The battery of a robotic mower lies behind a flat hatch in the underside, and the joint must keep out splashes, mud and a garden hose. The seal lies in a groove of the hatch, 4 mm wide and 2.1 mm deep, whose middle line is a rectangle of 88 x 132 mm with 9 mm corners. Four screws pull the hatch flat against the plastic floor, so the groove's depth is all the height that remains. Dealers open it for service and close it again with the same seal. Needed: 20,000 a year.

Four screws have to close a seal about 425 mm long without bowing a plastic hatch, so it must be soft. Closed-cell sponge is, and its cells don't soak up water.

The ring is 3 mm high. The closed hatch leaves 2.1 mm, a squeeze of 30%: enough to follow small waves in two moulded faces, and moderate enough for the sponge to recover when the hatch is opened.

It is 3.6 mm wide, so it drops into the 4 mm groove without being stretched. Its section of 3.6 x 3 = 10.8 mm² is more than the groove's 8.4 mm². Solid rubber, which doesn't lose volume, would hold the hatch open; sponge gives way.

The ring is flat with straight sides, so a steel-rule die cuts it from sheet in one piece, with no joint that could leak at a corner.

The model, in CadQuery:

```python
"""Hatch gasket."""

import cadquery as cq

GASKET_W = 3.6
GASKET_H = 3


def oblong(length, width, radius, height):
    return cq.Workplane("XY").rect(length, width).extrude(height).edges("|Z").fillet(radius)


length, width, radius = HATCH_SEAL = (88, 132, 9)

ring = oblong(length + GASKET_W, width + GASKET_W, radius + GASKET_W / 2, GASKET_H).cut(
    oblong(length - GASKET_W, width - GASKET_W, radius - GASKET_W / 2, GASKET_H)
)

result = ring
```
